Four of these hold an 80 mm air cylinder together, and the same four fasten it to its mounting plate.

Datum: the underside of the lower cap; up is positive.
- Lower cap: M8 thread from 0 to 16 mm, then an 8.5 mm hole. The rod is screwed in from above.
- Mounting plate: from -12.7 to 0 mm, 9 mm hole. A standard M8 nut, 6.8 mm high, goes on below it and also locks the rod.
- Upper cap: 8.5 mm hole; a sleeve nut has M8 thread from 148.5 to 160 mm, and a key socket above that must stay free.
- Air at 8 bar pushes the caps apart with 4.0 kN in all. Tightening torque 10 N m.
- Damp surroundings.
- 3,200 a year.

With 3,200 a year, rolled threads are quicker than cut ones and stronger. I saw C45 bar of 7.14 mm, the blank size for a rolled M8, roll both ends and zinc plate the rod. The shank keeps the bar's size and passes the 8.5 mm holes freely.

The torque gives 10/(0.2 × 0.008) = 6.25 kN, against 1.0 kN from the air, so the joint stays closed. On the thread's 36.6 mm² that is 171 N/mm², comfortable for C45.

The rod is 193 mm long. The lower thread is 54 mm, because the whole projecting end has to turn down through the cap before it reaches the plate. It projects 21 mm below the plate, which takes the nut with length to spare.

The upper thread is 16 mm and ends at 159.3 mm, just short of the key socket, with 10.8 mm in the nut. Chamfers of 0.6 mm start the nuts.

CAD program (build123d, mm):

```python
"""Tie rod, lower end on z = 0, which is 33.7 mm below the underside of the lower cap."""

from build123d import *

TIE_D = 7.14
TIE_L = 193
TIE_THREADS = (54, 16)


def turned(outline, bore=0, grooves=()):
    """A solid of revolution about z, closed at the bore, less outside grooves (root diameter, from, to)."""
    with BuildPart() as solid:
        with BuildSketch(Plane.XZ):
            with BuildLine():
                Polyline((bore / 2, outline[0][1]), *outline, (bore / 2, outline[-1][1]), close=True)
            make_face()
            for root, low, high in grooves:
                with Locations((root / 2, low)):
                    Rectangle(20, high - low, align=Align.MIN, mode=Mode.SUBTRACT)
        revolve(axis=Axis.Z)
    return solid.part


low, high = TIE_THREADS[0], TIE_L - TIE_THREADS[1]

result = turned([(3.4, 0), (4, 0.6), (4, low), (TIE_D / 2, low), (TIE_D / 2, high), (4, high), (4, TIE_L - 0.6), (3.4, TIE_L)])
```
